Close the underside of a drone's motor pod, and carry what hangs below it. Datum: the motor's axis at the pod's lower face, z up, the arm toward −x.

The pod is 78 mm round with a 50 mm wide neck out to x = −58, blended into the round with 20 mm radii. It has M3 threads at (23.3, ±23.3) and (−28.5, ±24.2). A motor controller ends 0.5 mm above the lid, between x = −54 and 12, y = ±20.

Below, a rotor guard seats at z = −9 on a face 34 mm across. It needs four M3 threads on a 13.5 mm radius at 45 degrees, and a central 8 mm locating hole, 3 mm deep. On some pods a spray rod hangs there too, and crop may pull its tip with 20 N sideways, 300 mm down.

A position lamp is stuck under the neck. Its 5.8 mm collar comes up at (−34, −14), and two 1.2 mm leads must pass the controller to (−17, −25). Condensed water must get out. 900 a year.

A plain plate would be too thin for the guard's threads, and a plate thick enough all over would be heavy. So the lid is 2.5 mm thick with a 34 mm boss that brings the middle to 9 mm. The M3 threads run 7 mm deep there, and their drilled ends stop about 0.5 mm short of the inside, which keeps the pod closed.

Crop pulling on the rod tip gives 20 N x 0.3 m = 6 N m, or less than 100 N on any lid screw.

The controller leaves only 0.5 mm, so the lamp's leads lie in a groove 3 mm wide and 1.2 mm deep, which leaves 1.3 mm of lid beneath. A 2 mm hole at (30, 12) drains the pod.

Boss, outline and holes are milled from 6061 from one side. The lid is then turned over, faced to thickness and grooved, and anodised black.

CAD program (FreeCAD, mm):

```python
"""Pod lid. The origin lies on the motor's axis, 17.5 mm above the pod's lower face."""

import math
import FreeCAD as App
import Part
from FreeCAD import Vector

CLEAR = {3: 3.4, 4: 4.5, 5: 5.5, 6: 6.4, 8: 8.4}  # clearance holes
PITCH = {3: 0.5, 4: 0.7, 5: 0.8, 6: 1, 8: 1.25}
PAD_Y = 25
POD_R = 39
POD_BOTTOM = -17.5
POD_NECK = -58
POD_BLEND = 20
LID_SCREW_R = 33
NECK_SCREW = (-28.5, 24.2)
GUARD_THREAD = 7
LID_T = 2.5
LID_BOSS_R = 17
LID_BOSS_Z = -26.5
GUARD_SCREW_R = 13.5
LID_Z = POD_BOTTOM - LID_T
LAMP_WAY, LAMP_HOLE_D, LAMP_GROOVE = [(-34, -14), (-17, -25)], 6, (3, 1.2)  # the lamp's leads leave its collar and pass under the controller in a groove: width, depth
DRAIN = (30, 12)
DRAIN_D = 2
ROD_PILOT = (8, 3)


def spun(x, y, angle):
    a = math.radians(angle)
    return (x * math.cos(a) - y * math.sin(a), x * math.sin(a) + y * math.cos(a))


def ring_of(r, angles):
    return [spun(r, 0, a) for a in angles]


def drill(places, d, depth):
    """Holes that run from each place against the way it looks."""
    return [Part.makeCylinder(d / 2, depth, point, -way) for point, way in places]


def tap(places, m, depth):
    """Blind tapped holes: the thread, then the tap drill's run-out and point."""
    core = (m - PITCH[m]) / 2
    run_out = 2 * PITCH[m]
    tools = []
    for point, way in places:
        tools.append(Part.makeCylinder(m / 2, depth, point, -way))
        tools.append(Part.makeCylinder(core, run_out, point - way * depth, -way))
        tools.append(Part.makeCone(core, 0, 0.36 * core, point - way * (depth + run_out), -way))
    return tools


def on(z, points, way=1):
    """Places on the level z that look up (1) or down (-1)."""
    return [(Vector(x, y, z), Vector(0, 0, way)) for x, y in points]


GUARD_HOLES = ring_of(GUARD_SCREW_R, (45, 135, 225, 315))
LID_HOLES = ring_of(LID_SCREW_R, (45, 315)) + [(NECK_SCREW[0], side * NECK_SCREW[1]) for side in (1, -1)]


def pod_plan(z, neck):
    """The pod's outline."""
    # centre of the blend between the neck's side and the round
    reach = POD_R + POD_BLEND
    cy = PAD_Y + POD_BLEND
    cx = -math.sqrt(reach**2 - cy**2)
    tx, ty = cx * POD_R / reach, cy * POD_R / reach
    middle = Vector(-cx / reach, -cy / reach - 1, 0).normalize() * POD_BLEND
    mx, my = cx + middle.x, cy + middle.y

    edges = [
        Part.LineSegment(Vector(neck, -PAD_Y, z), Vector(cx, -PAD_Y, z)),
        Part.Arc(Vector(cx, -PAD_Y, z), Vector(mx, -my, z), Vector(tx, -ty, z)),
        Part.Arc(Vector(tx, -ty, z), Vector(POD_R, 0, z), Vector(tx, ty, z)),
        Part.Arc(Vector(tx, ty, z), Vector(mx, my, z), Vector(cx, PAD_Y, z)),
        Part.LineSegment(Vector(cx, PAD_Y, z), Vector(neck, PAD_Y, z)),
        Part.LineSegment(Vector(neck, PAD_Y, z), Vector(neck, -PAD_Y, z)),
    ]
    return Part.Face(Part.Wire([e.toShape() for e in edges]))


def slot(z, start, end, width):
    """A round-ended slot between two points on the level z."""
    a, b = Vector(*start, z), Vector(*end, z)
    along = (b - a).normalize() * (width / 2)
    side = Vector(-along.y, along.x, 0)
    edges = [
        Part.LineSegment(a - side, b - side),
        Part.Arc(b - side, b + along, b + side),
        Part.LineSegment(b + side, a + side),
        Part.Arc(a + side, a - along, a - side),
    ]
    return Part.Face(Part.Wire([e.toShape() for e in edges]))


lid = pod_plan(LID_Z, POD_NECK + 0.2).extrude(Vector(0, 0, LID_T))
boss = Part.makeCylinder(LID_BOSS_R, LID_Z - LID_BOSS_Z, Vector(0, 0, LID_BOSS_Z))
lid = lid.fuse(boss).removeSplitter()

cuts = [slot(POD_BOTTOM, *LAMP_WAY, LAMP_GROOVE[0]).extrude(Vector(0, 0, -LAMP_GROOVE[1]))]
cuts += drill(on(POD_BOTTOM, LID_HOLES), CLEAR[3], LID_T)
cuts += drill(on(POD_BOTTOM, LAMP_WAY[:1]), LAMP_HOLE_D, LID_T)
cuts += drill(on(POD_BOTTOM, [DRAIN]), DRAIN_D, LID_T)
cuts += drill(on(LID_BOSS_Z, [(0, 0)], -1), *ROD_PILOT)
cuts += tap(on(LID_BOSS_Z, GUARD_HOLES, -1), 3, GUARD_THREAD)
for tool in cuts:
    lid = lid.cut(tool)

result = lid.removeSplitter()
Part.show(result)
```
